An upright carrier for a cabinet's electrics, wired on the bench. Datum: the middle of its rear face at floor level, seen from the front.

1. Fix to M5 floor threads 85 mm left and right, 14 mm behind, and to one M6 thread in a frame rail whose face is 102 mm right; the thread is 17 mm in front, 440.5 mm up. The frame may be 2 mm out.
2. Rear: 2 kg of gear on two rails (198 and 353 mm up) and three ducts (123, 275, 436 mm up), each 196 mm long, on M4 screws 85 mm left and right, driven from behind.
3. Front: a 1.4 kg power supply with M4 threads 49 mm left and 27 mm right, 243 and 403 mm up.
4. An 80 mm fan in front, centred 2 mm right and 55 mm up, blows backward. Let its air and cables through.
5. One cable bushing, 13 mm, 88 mm left, 157 mm up.
6. The cabinet's roof is 458 mm up.
7. 200 yearly.

One folded sheet can be plate, foot and side fixing together. Galvanised steel, 2 mm thick, needs no paint and earths what is screwed to it.

The plate is 204 mm wide and 449 mm high. Both sides are folded forward to 28 mm, which stiffens it against gear hanging on both faces. The right flange lies on the frame rail and takes the M6 screw. The foot is folded backward to reach the floor threads. The side flanges start 4 mm up, so their bends do not run into the foot's.

Foot holes are slots across and the flange hole is an upright slot, each with 2 mm either way for a frame that is slightly out.

Rails and ducts are screwed from behind into ten clinch nuts, so nobody has to hold a nut beside the power supply. That unit has threads of its own and gets plain 4.5 mm holes.

A window of 150 × 96 mm passes the fan's air and leaves room for cables beside it. The soft silicone cable that carries 770 V to the chamber turns left round one of its upright edges, and on bare cut sheet it can chafe through to earthed steel. So both upright edges are deburred and covered with nylon edging for 2 mm sheet, each piece 88 mm long, with lips under 4 mm deep to clear the cable's tie mount. The edging is pressed on before any cable goes through.

CAD program (build123d, mm):

```python
"""Switchgear plate."""

from build123d import *

WIDTH = 600
HEIGHT = 495
BASE_Z = 80
TOP_Z = BASE_Z + HEIGHT
POST = 25
RAIL_H = 35
SILL_Z = BASE_Z + RAIL_H
LEEWAY = 2  # each way, in the slots
FLOOR_T = 2
FLOOR_Z = SILL_Z + FLOOR_T
GEN_X = 475
GEN_H = 110
BUSHING_D = 13
GEAR_W, GEAR_H, GEAR_T, GEAR_Y, GEAR_FLANGE, GEAR_FOOT = 204, 449, 2, 342, 28, 24
GEAR_X = WIDTH - POST - GEAR_W / 2
GEAR_EAR_Y, GEAR_SCREWS, GEAR_WINDOW = GEAR_Y - 17, [(-85, 14), (85, 14)], (150, 96)
GEAR_BUSHING = (-88, 274)
DIN_ZS = (315, 470)
DUCT_ZS = (240, 392, 553)
DIN_SCREW_U = 85
SUPPLY_X, SUPPLY_Z, SUPPLY_HOLES = 462, 440, [(s * 38, t * 80) for t in (-1, 1) for s in (-1, 1)]
CLEAR = {3: 3.4, 4: 4.5, 5: 5.5, 6: 6.6, 8: 9, 10: 10.5, 12: 12.5}
CLINCH = {3: (4.2, 6.3, 1.5), 4: (5.4, 7.9, 2), 5: (6.4, 8.7, 2), 6: (8.7, 11, 4)}
CUT = Mode.SUBTRACT


def plane_at(start, end, axis):
    low, high = sorted((start, end))
    return {"X": Plane.YZ.offset(low), "Y": Plane.XZ.offset(-high), "Z": Plane.XY.offset(low)}[axis]


def along(sketch, start, end, axis="Z", mode=Mode.ADD):
    plane = plane_at(start, end, axis)
    extrude(plane * sketch, amount=abs(end - start), dir=plane.z_dir, mode=mode)


def rod(d, start, end, at=((0, 0),), axis="Z", mode=Mode.ADD):
    with Locations(plane_at(start, end, axis)), Locations(*at):
        Cylinder(d / 2, abs(end - start), align=(Align.CENTER, Align.CENTER, Align.MIN), mode=mode)


def hole(d, start, end, at=((0, 0),), axis="Z"):
    rod(d, start, end, at, axis, CUT)


def slab(w, h, start, end, r=0, at=((0, 0),), axis="Z", mode=Mode.ADD):
    with BuildSketch() as outline, Locations(*at):
        RectangleRounded(w, h, r) if r else Rectangle(w, h)
    along(outline.sketch, start, end, axis, mode)


def pocket(w, h, start, end, r=0, at=((0, 0),), axis="Z"):
    slab(w, h, start, end, r, at, axis, CUT)


def slotted(d, turn, start, end, at, axis="Z"):
    """Holes of diameter d, drawn out for setting."""
    with BuildSketch() as outline, Locations(*at):
        SlotCenterToCenter(2 * LEEWAY, d, rotation=turn)
    along(outline.sketch, start, end, axis, CUT)


def folded(line, t, start, end, axis):
    """Sheet of thickness t along a middle line with square turns, bent to an inside radius of t."""
    points = [Vector(p) for p in line]
    normals = [(b - a).normalized().rotate(Axis.Z, 90) for a, b in zip(points, points[1:])]
    shifts = [normals[0], *(a + b for a, b in zip(normals, normals[1:])), normals[-1]]
    left, right = ([p + s * side * t / 2 for p, s in zip(points, shifts)] for side in (1, -1))
    with BuildSketch() as section:
        Polygon(*right, *left[::-1], align=None)
        for k in range(1, len(points) - 1):
            inside, outside = (left, right) if normals[k - 1].cross(normals[k]).Z > 0 else (right, left)
            fillet(section.vertices().sort_by_distance(inside[k])[0], t)
            fillet(section.vertices().sort_by_distance(outside[k])[0], 2 * t)
    along(section.sketch, start, end, axis)


def shifted(points, by):
    return [(u + by[0], v + by[1]) for u, v in points]


def pair(u, v=0):
    return [(-u, v), (u, v)]


side, middle = (GEAR_W - GEAR_T) / 2, -GEAR_T / 2
flat = GEAR_W / 2 - 2 * GEAR_T
with BuildPart() as part:
    folded([(-side, -GEAR_FLANGE), (-side, middle), (side, middle), (side, -GEAR_FLANGE)], GEAR_T, 2 * GEAR_T, GEAR_H, "Z")
    folded([(GEAR_FOOT, GEAR_T / 2), (middle, GEAR_T / 2), (middle, GEAR_H)], GEAR_T, -flat, flat, "X")
    slotted(CLEAR[5], 0, 0, GEAR_T, GEAR_SCREWS)
    slotted(CLEAR[6], 90, 0, GEAR_W, [(GEAR_EAR_Y - GEAR_Y, TOP_Z - RAIL_H / 2 - FLOOR_Z)], "X")
    pocket(*GEAR_WINDOW, -GEAR_T, 0, 4, [(GEN_X - GEAR_X, GEN_H / 2 + 4)], "Y")  # deburr both upright edges and cover them with nylon edging, 88 long, lips under 4
    hole(CLINCH[4][0], -GEAR_T, 0, [p for z in DIN_ZS + DUCT_ZS for p in pair(DIN_SCREW_U, z - FLOOR_Z)], "Y")
    hole(CLEAR[4], -GEAR_T, 0, shifted(SUPPLY_HOLES, (SUPPLY_X - GEAR_X, SUPPLY_Z - FLOOR_Z)), "Y")
    hole(BUSHING_D, -GEAR_T, 0, shifted([GEAR_BUSHING], (0, -FLOOR_Z)), "Y")

result = part.part
```
